Inside a welding robot's hollow roll joint, the torch cable must be kept apart from a 9 mm wiring harness that lies round it in a sleeve of 51 mm bore. The divider spans two plastic bells. Each has a socket of 32.2 mm bore, 10 mm deep, ending in a throat of 30.8 mm. The socket bottoms are 219 mm apart and the sockets face each other. The front bell turns with the divider, while the rear one stands still as it rolls ±155°. The cable's 26 mm end nut has to pass through, and the harness is tied to the outside. Welding dust comes in with the cable. 1,500 a year.

A plain tube does all of this. The outside is 32 mm, which turns freely in the 32.2 mm rear socket and leaves 9.5 mm in the sleeve for the 9 mm harness.

The wall is 0.5 mm, so the bore is 31 mm. That is slightly wider than the 30.8 mm throats, and the cable slides from bell to bell without meeting the tube's edge.

It is 218 mm long. It sits 10 mm deep in the front socket, where it is glued against the bottom, and 9 mm deep in the rear one, with 1 mm left at the bottom for tolerances.

I use bright drawn 304 stainless steel. The rear end is a bearing surface, and here there is no coating to wear off and no rust to roughen it. Sawing to length is the only forming step.

CAD program (CadQuery, mm):

```python
"""Guide tube. It turns with the forearm, parts the torch cable from the wrist's wiring, and shuts the elbow's rooms off from the cell.

z runs forward along the roll axis. The rear socket's bottom is at z = 60 and the front one's at z = 279."""

import cadquery as cq

GUIDE_D = 32
GUIDE_WALL = 0.5
GUIDE_REAR = 60
GUIDE_FRONT = 279

GUIDE_TUBE_REAR = GUIDE_REAR + 1

result = (
    cq.Workplane("XY", origin=(0, 0, GUIDE_TUBE_REAR))
    .circle(GUIDE_D / 2)
    .circle(GUIDE_D / 2 - GUIDE_WALL)
    .extrude(GUIDE_FRONT - GUIDE_TUBE_REAR)
)
```
